Two of these pieces join the 0.3 mm sensor tube of a silane flow controller to the gas taps in its steel body, and hold 64 bar there. Below the body's top face, each reaches into a bore 4.3 mm wide and 2.2 mm deep, with a mouth of 4.9 mm, and fills an O-ring of 2 mm bore and 1.5 mm cord; above that face it lies in a recess 6.2 mm wide and 1.6 mm deep in the sensor's zinc housing, which may settle slightly on its feet. The tube comes down through its middle, gas pushes it up with 6.4 × 14.5 = 93 N, and 4,000 controllers a year take 8,000.

Because the zinc housing may settle, the seal must not depend on how hard this piece is pressed down. A 2 mm spigot therefore seals radially: the gap to the bore is 1.15 mm, which squeezes the 1.5 mm cord by 23%. The spigot is 2 mm long, 0.2 mm short of the bore's floor, and its tip is tapered to enter the O-ring.

The 6 mm head overlaps the bore's mouth by 0.55 mm all round, so it closes the O-ring's room and passes the 93 N into the housing. It is 1.5 mm thick, which leaves 0.1 mm for epoxy over it and round it.

It is turned from 316L, like the tube that is brazed into it. The hole is 0.4 mm, which gives the braze a gap of 0.05 mm. Only the spigot has this fine hole; through the head it widens to 0.8 mm, so the small drill goes 5 diameters deep and not 9.

The model, in CadQuery:

```python
"""End disc."""

import cadquery as cq

TAP_SEAL = 2
END_D, END_T, END_BORE, END_SPIGOT, END_RELIEF = 6, 1.5, 0.4, 2, 0.8


def turned(points):
    """Revolves a contour of (diameter, z), closed along the axis."""
    section = [(0, points[0][1]), *[(d / 2, z) for d, z in points], (0, points[-1][1])]
    return cq.Workplane("XZ").polyline(section).close().revolve(360, (0, 0), (0, 1))


END_NOSE = [(TAP_SEAL - 0.4, -END_SPIGOT), (TAP_SEAL, 0.3 - END_SPIGOT), (TAP_SEAL, 0)]

result = (
    turned([*END_NOSE, (END_D, 0), (END_D, END_T)])
    .faces(">Z")
    .workplane(origin=(0, 0, 0))
    .cboreHole(END_BORE, END_RELIEF, END_T)
)
```
